- By turning this part, the user opens or closes a camera's iris and reads the stop.
- Datum: front face of the lens board on the lens axis, forward positive; angles from the top, anticlockwise seen from the front.
- Runs round a fixed 27.0 mm collar, between a felt ring (33 to 39 mm across) and the shutter case's back at 2.0. The felt is 1.5 mm thick and should be squeezed to 1.2 to hold the setting.
- Six 1 mm pins, at 15.2 radius and 60° apart, one of them 4° before the index, must move with it and reach forward into the iris.
- Travel 26° from the top; the pins' slots stop it.
- The case is 45 mm across. The index must be visible beyond it, and a finger pushes there with up to 5 N.
- Dust and sweat.
- 20,000 a year.

The gap behind the case leaves 0.8 mm once the felt is squeezed to 1.2, so this is a sheet part. It is blanked from 0.8 mm C260 brass, bent, reamed and chromed.

The bore is 27.15 mm, a running fit on the collar. The disc is 43.4 mm across, so it stays hidden behind the case and covers the whole felt. Pin holes are reamed to 0.98 mm for a press fit. Between them and the bore about 1.1 mm of metal remains, more than the sheet's thickness.

A tab with rounded corners reaches about 24.3 mm from the axis, 1.8 mm past the case, for the finger. It slopes back toward the board and ends 0.2 mm clear of it. A small round notch in its tip is the index.

The part in CadQuery (millimetres):

```python
"""Aperture ring. Its back is at z = 0, 1.2 mm in front of the lens board; +z points forward and +x to the top."""

from math import atan2, cos, radians, sin, tan
import cadquery as cq


def polar(radius, angle, centre=(0, 0)):
    return centre[0] + radius * cos(radians(angle)), centre[1] + radius * sin(radians(angle))


RING_PLAY = 0.15
DOWEL_FIT = 0.02
COLLAR_D = 27
RING_T = 0.8
TICK_D = 1
LEAF_ANGLES = range(40, 400, 60)
IRIS_PIN_R = 15.2
IRIS_LEAD = 16
IRIS_PINS = [polar(IRIS_PIN_R, a + IRIS_LEAD) for a in LEAF_ANGLES]
DOWEL_D = 1

# The bent sheet: flat, with its lip turned down at +x
half = RING_T / 2
bend = atan2(half + 0.6, 24.3 - 21)
shift = half * tan(bend / 2)
dx, dz = half * sin(bend), half * cos(bend)

sheet = (
    cq.Workplane("XZ")
    .polyline([
        (-22, 0),
        (21 - shift, 0),
        (24.3 - dx, -0.6 - dz),
        (24.3 + dx, -0.6 + dz),
        (21 + shift, RING_T),
        (-22, RING_T),
    ])
    .close()
    .extrude(22, both=True)
    .edges(cq.selectors.NearestToPointSelector((21 + shift, 0, RING_T)))
    .fillet(2 * RING_T)
    .edges(cq.selectors.NearestToPointSelector((21 - shift, 0, 0)))
    .fillet(RING_T)
)

# The outline seen from above
tab = (
    cq.Workplane("XY")
    .polyline([(19, -7), (24.6, -3.5), (24.6, 3.5), (19, 7)])
    .close()
    .extrude(3, both=True)
    .edges("|Z and >X")
    .fillet(2)
)
pin_holes = (
    cq.Workplane("XY")
    .pushPoints(IRIS_PINS)
    .circle((DOWEL_D - DOWEL_FIT) / 2)
    .extrude(3, both=True)
)
index = cq.Workplane("XY").center(24.5, 0).circle(TICK_D / 2).extrude(3, both=True)

plan = (
    cq.Workplane("XY")
    .circle(21.7)
    .circle((COLLAR_D + RING_PLAY) / 2)
    .extrude(3, both=True)
    .union(tab)
    .cut(pin_holes)
    .cut(index)
)

result = sheet.intersect(plan)
```
